Dirty water and air enter a scrubber's recovery tank through an upright pipe. Grit, paper and bottle tops come with them and must be caught in something that cleaning staff lift out, empty and rinse daily.

Datum: centre of the pipe's open top end; z up; x toward the float valve.
- Pipe: 32 mm outside, 29 mm inside. It is the only support.
- Tank mouth, through which the basket comes out: its near end is a half circle of radius 60 mm centred at x = 13, y = −28.
- Float valve: a round-ended cage of radius 23 mm centred at x = 78, y = −52, from z = −20 to 16. No jet or spray may be aimed at it.
- Tank cover: underside at z = 33. A loose lid 2 mm thick, made to suit, must lie on the basket below it.

Water has to leave freely, and pieces over about 4 mm should stay in. Detergent, 1,000 a year.

Slots, a socket and a thin wall in one piece call for injection moulding. PP stands detergent.

The basket is a cup 96 mm across at the rim and 55 mm deep, with 2 mm walls and 2 degrees of draft. Its centre is moved to x = 8, y = −19. There it passes the tank's mouth with about 1.7 mm to spare and stays 6 mm from the float valve. The rim is at z = 30, which leaves room for the lid and 1 mm of play.

Slots 3.2 mm wide stand 6 mm apart. On the side away from the valve they run through the floor and 28 mm up the wall. Toward the valve they stay in the floor, and the wall there is closed as a shield.

The pipe enters a socket 25 mm deep with a 40 mm bore, which takes a rubber grommet that grips the pipe. A web with a 29 mm hole rests on the pipe's end and sets the height.

The model, in CadQuery:

```python
"""Debris basket."""

from math import radians, sqrt, tan
import cadquery as cq

PIPE_D = 32
PIPE_WALL = 1.5
PIPE_SEAT = 40
BASKET_AT = (8, -19)
BASKET_R = 48
BASKET_Z = (-25, 30)
BASKET_WALL = 2


def cone(at, d0, d1, length):
    return cq.Workplane(obj=cq.Solid.makeCone(d0 / 2, d1 / 2, length, cq.Vector(*at), cq.Vector(0, 0, 1)))


def basket_radius(z):
    return BASKET_R - (BASKET_Z[1] - z) * tan(radians(2))


def make_debris_basket():
    """Lifts off the suction pipe's end. Its slots face down and away, and its blind side shields the float valve."""
    (floor, top), t, (x, y) = BASKET_Z, BASKET_WALL, BASKET_AT
    basket = cone((x, y, floor), 2 * basket_radius(floor), 2 * BASKET_R, top - floor)
    basket = basket.cut(
        cone((x, y, floor + t), 2 * (basket_radius(floor + t) - t), 2 * (BASKET_R - t), top - floor - t)
    )

    slots = cq.Workplane("XY", origin=(x, y, floor))
    for row in range(-30, 31, 6):
        left = BASKET_R + 2
        right = round(sqrt((BASKET_R - 8) ** 2 - row**2)) - 2
        slots = slots.moveTo(-2 - left / 2, row).rect(left, 3.2)
        slots = slots.moveTo(2 + right / 2, row).rect(right, 3.2)
    basket = basket.cut(slots.extrude(28, taper=0.7))

    basket = basket.union(cone((0, 0, floor), PIPE_SEAT + 2 * t, PIPE_SEAT + 2 * t - 1, t - floor))
    basket = basket.cut(cone((0, 0, floor), PIPE_SEAT, PIPE_SEAT - 0.5, -floor))  # for the grommet that grips the pipe
    return basket.cut(cq.Workplane("XY").circle(PIPE_D / 2 - PIPE_WALL).extrude(t))


result = make_debris_basket()
```
